- Keeps a small flooded motor's rotor centred. Drive torque passes from rotor to propeller without going through this part.
- Datum: the axis, z forward from the propeller's plane.
- It is fixed in a 6.00 mm bore of the rotor, from z = −15 to −10.1.
- Two flanged polymer bushes, each 6 mm long, carry it, with their outer faces at z = −10 and 29. Their 6 mm bores close by up to 0.04 mm when they are pressed in.
- A standard collar for a 6 mm shaft, 8 mm wide, sits from z = 29.2 and takes 60 N of reverse thrust.
- The space ahead ends at z = 42.
- 3,600 rpm, lubricated by salt water with some sand.
- 120 a year.

The shaft carries side loads and reverse thrust only, so a plain 6 mm pin is enough. It is 53 mm long, from the rotor's aft face to just beyond the collar.

Two diameters do the work. The end in the rotor is 6.04 mm, a heavy press in the 6.00 mm bore, and needs no key. The rest is 5.92 mm. When the bushes close to 5.96 mm, 0.04 mm of play remains for the water film; a 6 mm journal would seize.

The material is 316 stainless, because the journal runs bare in salt water. Blanks are faced and chamfered on the lathe, then ground on both diameters, since turning alone would not hold hundredths on so thin a bar. The chamfers lead it into the bore and through the bushes.

The model, in CadQuery:

```python
"""Propeller shaft. Along its own z: pressed into the bell, running in two bushes"""

import cadquery as cq

BELL_FLOOR = -10.1
BELL_AFT = -15
SHAFT_D = 6
SHAFT_FORE = 38

SHAFT_RUN, SHAFT_SEAT = SHAFT_D - 0.08, SHAFT_D + 0.04  # the journal keeps its play in bushes that close as they are pressed in

run, seat = SHAFT_RUN / 2, SHAFT_SEAT / 2

result = (
    cq.Workplane("XZ")
    .polyline([
        (0, BELL_AFT),
        (seat - 0.4, BELL_AFT),
        (seat, BELL_AFT + 0.4),
        (seat, BELL_FLOOR - 0.2),
        (run, BELL_FLOOR),
        (run, SHAFT_FORE - 0.5),
        (run - 0.5, SHAFT_FORE),
        (0, SHAFT_FORE),
    ])
    .close()
    .revolve(360, (0, 0), (0, 1))
)
```
